Dirt that falls through a steep conveyor slides down a tray under it and gathers at the foot. One person with one spanner must be able to let it out, and should see from outside when it is time.

All positions are from the lower knee's corner, s up the slope, and from the rails' underside. The tray's open mouth is at s = 150; inside it is 528 wide and 49 deep below the rails. A fixed guard under the knee ends at s = 43. The rails' flanges lie flat on both sides out to 300 from the middle, and each has an M8 nut at s = 64, 280 from the middle. The cover must come off without disturbing guard or tray. It carries only the dirt, a few kilograms. Dry hall; 60 a year.

Two nuts are given, so two M8 bolts hold the flap and one 13 mm spanner frees it. I cut it by laser from 2 mm DC01 and fold it once.

The flat part runs from s = 45 to 148, which leaves 2 to the guard and 2 to the tray, so it drops away alone. It is 590 wide and lies on both rails.

At the tray's end a lip turns down 50 to stop the dirt in front of the mouth. The lip is 520 wide against the tray's 528. Notches in the corners narrow it there, while the flat part keeps its full width at the bolts. A lip of 40 would leave about 9 mm open right on the floor that the dirt slides down, so all loose dirt finer than that would run out and not pile up. At 50 the lip reaches 1 past the tray's floor, and only the gap of 2 in front of the mouth and 4 at each side of the lip stay open. Fine dust, and a little grit at the sides, can still trickle out there; I accept that.

Five slots, 70 × 8, lie 24 below the rails in the lip. Dirt that has piled up behind it shows through them.

CAD program (FreeCAD, mm):

```python
"""Clean-out flap. Its lip closes the end tray's mouth down past the floor; with its two bolts out, what has slid down the trays falls free. z = 0 lies on the rails"""

import math

import FreeCAD as App
import Part
from FreeCAD import Vector

NEAR, FAR = -1, 1
SIDES = (NEAR, FAR)
FLANGE_BOLT_X = 280
GUARD_T = 2
TRAY_RIM = 295
END_TRAY_L = 800
TRAY_NOTCH = 140  # the rims are cut away at a stand
KNEE_GUARD_END = 43
KNEE_GUARD_HALF, KNEE_GUARD_GAP = 260, 2  # half the width of the flap's lip; the flap's gap to guard and tray, so that it comes off alone
FLAP_BOLT, FLAP_LIP = 64, 50  # clean-out flap at the foot of the incline's trays; its lip reaches 1 past their floor
FLAP_SLOTS, FLAP_SLOT, FLAP_SLOT_PITCH, FLAP_SLOT_N = 5, (70, 8), 100, -24  # the dirt behind the lip is seen through them
INCLINE_STANDS = (880, 2940)
CLEAR = {4: 4.5, 5: 5.5, 6: 6.6, 8: 9, 10: 11, 12: 13.5}
TRAY_MIDDLE = sum(INCLINE_STANDS) / 2
TRAY_JOINT = (INCLINE_STANDS[1] - INCLINE_STANDS[0] - TRAY_NOTCH) / 2
FLAP = (KNEE_GUARD_END + KNEE_GUARD_GAP, TRAY_MIDDLE - TRAY_JOINT - END_TRAY_L - KNEE_GUARD_GAP)


def folded(x, start, end, lip, t):
    """Section at x of a folded sheet with its lip down at the end; the inside radius is one thickness."""
    r = t
    y, z = end - t - r, -t - r  # centre of the bend

    def bend(radius, angle):
        a = math.radians(angle)
        return Vector(x, y + radius * math.cos(a), z + radius * math.sin(a))

    edges = [
        Part.LineSegment(Vector(x, end, -lip), bend(r + t, 0)),
        Part.Arc(bend(r + t, 0), bend(r + t, 45), bend(r + t, 90)),
        Part.LineSegment(bend(r + t, 90), Vector(x, start, 0)),
        Part.LineSegment(Vector(x, start, 0), Vector(x, start, -t)),
        Part.LineSegment(Vector(x, start, -t), bend(r, 90)),
        Part.Arc(bend(r, 90), bend(r, 45), bend(r, 0)),
        Part.LineSegment(bend(r, 0), Vector(x, end - t, -lip)),
        Part.LineSegment(Vector(x, end - t, -lip), Vector(x, end, -lip)),
    ]
    return Part.Face(Part.Wire([e.toShape() for e in edges]))


def edge_notches(y, length):
    """They narrow the sheet from its full width to the lip's, that far each way from y."""
    width = 2 * (TRAY_RIM - KNEE_GUARD_HALF)
    notches = []
    for side in SIDES:
        corner = Vector(side * TRAY_RIM - width / 2, y - length, -FLAP_LIP - 1)
        box = Part.makeBox(width, 2 * length, FLAP_LIP + 2, corner)
        upright = [e for e in box.Edges if e.BoundBox.ZLength > FLAP_LIP]
        notches.append(box.makeFillet(GUARD_T / 2, upright))
    return notches


def slot(x, y, z, length, width, depth):
    """Slot along x with round ends, cut from y down the slope."""
    r = width / 2
    h = length / 2 - r
    edges = [
        Part.LineSegment(Vector(x - h, y, z - r), Vector(x + h, y, z - r)),
        Part.Arc(Vector(x + h, y, z - r), Vector(x + h + r, y, z), Vector(x + h, y, z + r)),
        Part.LineSegment(Vector(x + h, y, z + r), Vector(x - h, y, z + r)),
        Part.Arc(Vector(x - h, y, z + r), Vector(x - h - r, y, z), Vector(x - h, y, z - r)),
    ]
    return Part.Face(Part.Wire([e.toShape() for e in edges])).extrude(Vector(0, -depth, 0))


start, end = FLAP
flap = folded(-TRAY_RIM, start, end, FLAP_LIP, GUARD_T).extrude(Vector(2 * TRAY_RIM, 0, 0))

cutters = edge_notches(end, 3 * GUARD_T)
for side in SIDES:
    cutters.append(Part.makeCylinder(CLEAR[8] / 2, 3 * GUARD_T, Vector(side * FLANGE_BOLT_X, FLAP_BOLT, -2 * GUARD_T)))
for i in range(FLAP_SLOTS):
    x = (i - (FLAP_SLOTS - 1) / 2) * FLAP_SLOT_PITCH
    cutters.append(slot(x, end + GUARD_T, FLAP_SLOT_N, *FLAP_SLOT, 3 * GUARD_T))

for cutter in cutters:
    flap = flap.cut(cutter)

result = flap
Part.show(result)
```
